- Closes a window in a steel battery-box lid from below, so that the window becomes a shallow tray for small things.
- Datum: the window's front end, measured along the lid.
- Window: 106 mm long and 210 mm wide.
- Lid: 3 mm sheet. Its underside curves at R447 over the window's first 68 mm and is straight for the other 38 mm. The curve begins 30 mm ahead of the window, and the straight part runs on more than 20 mm behind it.
- Nothing may stand above the lid.
- Load: hand tools and the push of a hand.
- The lid is coated after assembly; use is indoors.
- 300 a year.

A patch that follows the lid's underside leaves a recess as deep as the lid is thick, 3 mm, with nothing standing proud. That is enough to stop small things sliding off.

The blank is 2 mm DC01, laser-cut to 226 x 122 mm. It overlaps the window by 8 mm all round, which gives a seat for the weld and hides small errors in the opening. The ends are square to the sheet, like the window's.

The first 76 mm are bent to R447 and the last 46 mm stay flat, so the tray lies against the lid without a gap. The radius is so large that a few light strokes on the brake form it. There are no holes or flanges.

CAD program (FreeCAD, mm):

```python
"""Lid tray. Welded under a window of the lid.

x runs to the rear and z up. The window's front end, the brief's datum, lies at x = -129, z = 867 on the lid's upper face; y = 0 is the middle of the window's width.
"""

import math
import FreeCAD as App
import Part
from FreeCAD import Vector

SHEET = 2
BOX_TOP = 868
LID_T = 3
LID_LINE = [(LID_T, BOX_TOP - 25), (-110, BOX_TOP, 450)]
LID_TRAY_W = 210
LID_TRAY_ENDS = (30, 38)
LID_TRAY_LAP = 8

width = LID_TRAY_W + 2 * LID_TRAY_LAP
(x0, z0), (x1, z1, r) = LID_LINE
slope = math.degrees(math.atan2(z1 - z0, x0 - x1))
centre = Vector(x1 - r * math.tan(math.radians(slope / 2)), -width / 2, z1 - r)


def polar(r, angle, centre):
    return centre + Vector(r * math.cos(math.radians(angle)), 0, r * math.sin(math.radians(angle)))


def tray_line(radius):
    """The front end, middle and rear end of the tray's bend, and the rear end of its flat."""
    front = 90 - math.degrees((LID_TRAY_ENDS[0] - LID_TRAY_LAP) / r)
    rear = 90 - slope
    bend_end = polar(radius, rear, centre)
    return (
        polar(radius, front, centre),
        polar(radius, (front + rear) / 2, centre),
        bend_end,
        polar(LID_TRAY_ENDS[1] + LID_TRAY_LAP, -slope, bend_end),
    )


# the window and the lap all round; the ends stand square to the sheet
a0, a1, a2, a3 = tray_line(r - LID_T)
b0, b1, b2, b3 = tray_line(r - LID_T - SHEET)
section = Part.Wire([
    Part.Arc(a0, a1, a2).toShape(),
    Part.LineSegment(a2, a3).toShape(),
    Part.LineSegment(a3, b3).toShape(),
    Part.LineSegment(b3, b2).toShape(),
    Part.Arc(b2, b1, b0).toShape(),
    Part.LineSegment(b0, a0).toShape(),
])
tray = Part.Face(section).extrude(Vector(0, width, 0))

result = tray
Part.show(result)
```
